Design the moving leaf of a small ankle hinge: two a brace, 40 a year. Use the pivot axis and the leaf's ankle-side face as datum. It turns on a pressed-in plain bush, 8 mm outside, with a 12 mm flange on the outer face. The fixed leaf lies 0.2 mm inside the datum face, and its screw pads come within 15 mm of the pivot in this leaf's own layer, behind and below. A strut goes straight up from the pivot. Its 1.5 mm metal strip lies on the leaf's outer face, 3 mm out, with two 6 mm reamed holes at 19 and 28 mm. M4 screws come in there from outside and end at the datum face. The leaf must fix the strut's angle without relying on screw friction. It carries 130 N, 160 N at worst, in sweat.

Since the screws should only clamp, two pilots do the locating. They are milled in one piece with the leaf, 5.96 mm across when finished, for 0.04 mm of play in the strip's holes. At 1.4 mm high they stay below the 1.5 mm strip, so the screws squeeze the strip and not the pilots. The M4 threads run through them, which gives 4.4 mm of thread in a 3 mm leaf.

The leaf is 7075-T6. Left bare, it would pit in sweat, most of all round the steel screws, so it is anodised all over, threads too, 10 µm thick and sealed, before the bush goes in. The layer adds about 0.01 mm to the pilots' diameter and takes as much from the bore's. The pilots are therefore milled to 5.95 mm and the bore is reamed to 8.01 mm; the model has the finished sizes. Its hub has a 12 mm radius, which passes the fixed leaf's pads with 3 mm to spare and backs the bush's whole flange. A tongue 14 mm wide reaches 34 mm up, past the second screw, and joins the hub in 6 mm fillets. A chamfered 8 mm bore takes the bush.

The model, in FreeCAD:

```python
"""Upper leaf, anodised all over, 0.01 mm thick; the sizes are those after anodising."""

import math

import FreeCAD as App
import Part
from FreeCAD import Vector

LEAD_IN = 0.3
LEAF_T = 3
BUSH_D = 8
SCREWS_AT = (19, 28)  # from the pivot, up the strut
UPPER_HUB_R = 12
TONGUE_W = 14
PILOT_D, PILOT_H, PILOT_PLAY = 6, 1.4, 0.04  # two pilots on the upper leaf locate and clock it in the reamed holes of the strut's metal strip


def upper_leaf_outline(grow=0):
    hub_r = UPPER_HUB_R + grow
    tongue_r = TONGUE_W / 2 + grow
    tongue_y = SCREWS_AT[1] - 1
    fillet_r = 6

    # centre of the right-hand fillet between hub and tongue
    x = tongue_r + fillet_r
    y = math.sqrt((hub_r + fillet_r) ** 2 - x ** 2)
    angle = math.atan2(y, x)

    on_hub = (hub_r * math.cos(angle), hub_r * math.sin(angle))
    middle = (x - fillet_r * math.cos(angle / 2), y - fillet_r * math.sin(angle / 2))

    def right(p):
        return Vector(p[0], p[1], 0)

    def left(p):
        return Vector(-p[0], p[1], 0)

    side_low = (tongue_r, y)
    side_high = (tongue_r, tongue_y)
    edges = [
        Part.Arc(left(on_hub), Vector(0, -hub_r, 0), right(on_hub)).toShape(),
        Part.Arc(right(on_hub), right(middle), right(side_low)).toShape(),
        Part.LineSegment(right(side_low), right(side_high)).toShape(),
        Part.Arc(right(side_high), Vector(0, tongue_y + tongue_r, 0), left(side_high)).toShape(),
        Part.LineSegment(left(side_high), left(side_low)).toShape(),
        Part.Arc(left(side_low), left(middle), left(on_hub)).toShape(),
    ]
    return Part.Face(Part.Wire(edges))


UPPER_HOLES = [(0, r) for r in SCREWS_AT]

outline = upper_leaf_outline()
leaf = outline.extrude(Vector(0, 0, LEAF_T))
pilots = [Part.makeCylinder((PILOT_D - PILOT_PLAY) / 2, PILOT_H, Vector(*at, LEAF_T)) for at in UPPER_HOLES]
leaf = leaf.multiFuse(pilots).removeSplitter()
pilot_rims = [e for e in leaf.Edges if e.CenterOfMass.z > LEAF_T + PILOT_H - 0.01]
leaf = leaf.makeChamfer(LEAD_IN, pilot_rims)
for at in UPPER_HOLES:
    leaf = leaf.cut(Part.makeCylinder(2, LEAF_T + PILOT_H + 2, Vector(*at, -1)))  # M4
leaf = leaf.cut(Part.makeCylinder(BUSH_D / 2, LEAF_T + 2, Vector(0, 0, -1)))
leaf = leaf.cut(Part.makeCone(BUSH_D / 2, BUSH_D / 2 + LEAD_IN, LEAD_IN, Vector(0, 0, LEAF_T - LEAD_IN)))

result = leaf
Part.show(result)
```
